Where a robot's upper arm meets a joint, twelve M4 screw heads, an open pin slot and a glued tube end must be covered against rain and sun, from -20 to 40 °C. Heights are along the arm from the coupling face. The joint's neck is 112 mm across from -11.5 to 0 mm, behind which it steps up to 116 mm. The arm's end flange is 112 mm across from 0 to 5 mm, and from there on the arm is an 88 mm tube. A 3 mm pin through the glued joint lies at 11 mm, its end sunk 0.3 mm in the tube. The screw heads lie at -5.75 mm, sunk 0.3 mm. A cable strap occupies the tube from 30 mm upward. Nothing here moves in use, but fitters must reach the screws without taking the arm apart. Each arm has two such places, which makes 80 a year.

The cover has to grip two diameters, 112 and 88 mm, and still slide clear of the screws by hand, so it is a stretched rubber sleeve. EPDM stands sun, rain and frost, and the shape, a plain ring with a step, comes out of a simple two-part mould.

Both seats are moulded 5 percent small: 106.4 mm for the neck and 83.6 mm for the tube. The stretch alone holds the boot, with no clamp. To reach the screws it is pushed 12 mm up the tube, which bares the neck's step and stays short of the strap. As a closed ring it must be on the tube before the joint is coupled; its lip stretches by a third to pass the 112 mm end flange.

The cuff starts against the neck's step at -11.5 mm and covers screws, slot and coupling seam. Past the end flange the sleeve slopes in to a 3 mm wide lip on the tube, ending at 14 mm. The glued joint at 5 mm is thus inside, and the cable strap stays 16 mm away. The lip lies half over the pin, whose hole ends at 12.5 mm, so at that spot only the last 1.5 mm of the lip seals. The sloping shoulder, rounded at 5 mm, sheds water.

The model, in build123d:

```python
"""Boot."""

from types import SimpleNamespace as Sizes
from build123d import *

RUNNING_GAP = 0.5  # between a housing's front and the next neck
BAND_STRETCH, BOOT_STRETCH = 0.025, 0.05  # rubber is moulded so far under the size of its seat
LARGE = Sizes(
    name="Large", r=61, wall=4, front=-60, seam=52, top=83, crown=13, taper=2.5, blend=6, cap_wall=2.5,
    neck_r=58, neck=80, step_r=56, spigot_r=50, spigot=11.5, neck_floor=64.5, radial=4, radials=12, radial_length=12, pin=3, pin_length=10,
    size=25, seat=-41, flange_r=57.5, flange=9, bolt_r=51, bolt=4, bolts=12, bolt_length=20, body_r=45, body=27.5,
    output=-62, output_r=38, output_bolt_r=28.5, output_length=10, output_grip=5, input=-7.5, input_r=21, input_bolt_r=17.75, input_bolt=3, input_length=30, hollow_r=14.5,
    casing_flange=5, ring=10, stator_r=42.5, gap_r=31.5, rotor_r=25.5, rim=2.2, stack_z=-4, stack=23, winding=5.5,
    wall_z=26.5, back=35, bearing="6805", shoulder_r=14.4, shaft_bore_r=10.5, lead_r=37, lead=6,
    brake_r=33, brake=15, brake_bolt_r=28.5, brake_length=20, small=3, post_r=40, board_post=25, cap_post=40, board_r=47,
    tube_r=10, tube_wall=1.5, tube_stock_r=11, steady="6704", cord=2, groove_r=55, groove=2.65, plug_drop=10.5, way_r=52,
    rated=87, peak=200, speed=150, motor_torque=2.4, brake_torque=2.5, amps=15, grams=dict(case=1300, output=400, input=190, stack=330, windings=170, rotor=150, brake=260, disc=35, board=90, motor_ring=30, output_ring=36))
SMALL = Sizes(
    name="Small", r=40, wall=3.5, front=-52.5, seam=31.5, top=57, crown=7, taper=1.5, blend=3, cap_wall=2,
    neck_r=38, neck=49.5, step_r=36.5, spigot_r=32, spigot=8.5, neck_floor=39.5, radial=3, radials=8, radial_length=10, pin=2.5, pin_length=8,
    size=14, seat=-35.5, flange_r=37, flange=7, bolt_r=32, bolt=3, bolts=8, bolt_length=16, body_r=27, body=26,
    output=-54.5, output_r=22.5, output_bolt_r=17, output_length=8, output_grip=3.7, input=-3, input_r=13.5, input_bolt_r=10.5, input_bolt=2.5, input_length=20, hollow_r=7,
    casing_flange=3.5, ring=7, stator_r=25, gap_r=17.5, rotor_r=13, rim=1.6, stack_z=0.5, stack=14, winding=4,
    wall_z=20, back=26, bearing="6802", shoulder_r=8, shaft_bore_r=5.75, lead_r=22.3, lead=3.5,
    brake_r=20, brake=11, brake_bolt_r=17, brake_length=16, small=2.5, post_r=25, board_post=20, cap_post=25, board_r=29.5,
    tube_r=5, tube_wall=1.5, tube_stock_r=5.75, steady="6700", cord=1.5, groove_r=35, groove=2, plug_drop=3.5, way_r=33.7,
    rated=10, peak=34, speed=180, motor_torque=0.42, brake_torque=0.5, amps=5, grams=dict(case=430, output=130, input=70, stack=69, windings=43, rotor=49, brake=85, disc=12, board=35, motor_ring=8, output_ring=8))
BEARINGS = {"6805": (25, 37, 7, 28.8), "6802": (15, 24, 5, 17.9), "6704": (20, 27, 4, 23), "6700": (10, 15, 4, 12.2), "6205": (25, 52, 15, 33.6)}
ENCODER_HEIGHT = 7
ENCODER_LIP = 0.8
for j in (LARGE, SMALL):
    j.face = j.front - RUNNING_GAP  # where the next neck seats on the output flange
    j.mouth_r = j.flange_r + 0.2
    j.band_r = round(j.step_r * (1 - BAND_STRETCH), 1)
    j.casing_r = j.body_r + 2
    j.shoulder = j.seat + j.casing_flange
    j.ring_back = j.shoulder + j.ring
    j.journal_r, j.bearing_r, j.bearing_w = BEARINGS[j.bearing][0] / 2, BEARINGS[j.bearing][1] / 2, BEARINGS[j.bearing][2]
    j.drum = j.input + j.input_length - 1.4 * j.input_bolt
    j.encoder = j.back + j.brake + 0.5
    j.board = j.back + j.board_post
    j.flat = j.journal_r - 0.5
    j.stud = 2 * j.small - 1.5
    j.plug_z = j.top - j.cap_wall - j.plug_drop
    j.steady_back = j.drum - 2  # the cable tube's bearing lies inside the motor shaft's drum
    j.steady_z = j.steady_back - BEARINGS[j.steady][2]
    j.tube_end = j.encoder + ENCODER_HEIGHT - ENCODER_LIP
    j.motor_lead = j.lead - 1.2
    j.motor_plug = j.lead_r - 3.3 * j.motor_lead
    j.radial_angles = [(k + 0.5) * 360 / j.radials for k in range(j.radials)]
    j.slot = j.spigot / 2 + j.pin / 2 + 0.5
UPPER_TUBE_R = 44
END_FLANGE = 5
BOOT = 14


def rounded(points, plane=Plane.XY):
    """A face from corners; a third number rounds that corner."""
    face = Face(Wire.make_polygon([p[:2] for p in points]))
    for p in points:
        if len(p) > 2 and p[2]:
            face = face.fillet_2d(p[2], [face.vertices().sort_by_distance(p[:2])[0]])
    return plane * face


j, r = LARGE, UPPER_TUBE_R
cuff, lip = (round(seat * (1 - BOOT_STRETCH), 1) for seat in (j.step_r, r))
with BuildPart() as part:
    revolve(rounded([(cuff, -j.spigot), (j.neck_r + 1, -j.spigot, 0.8), (j.neck_r + 1, END_FLANGE + 4, 5), (r + 1.5, BOOT), (lip, BOOT), (lip, BOOT - 3), (cuff, END_FLANGE + 1.5, 2)], Plane.XZ), Axis.Z)

result = part.part
```
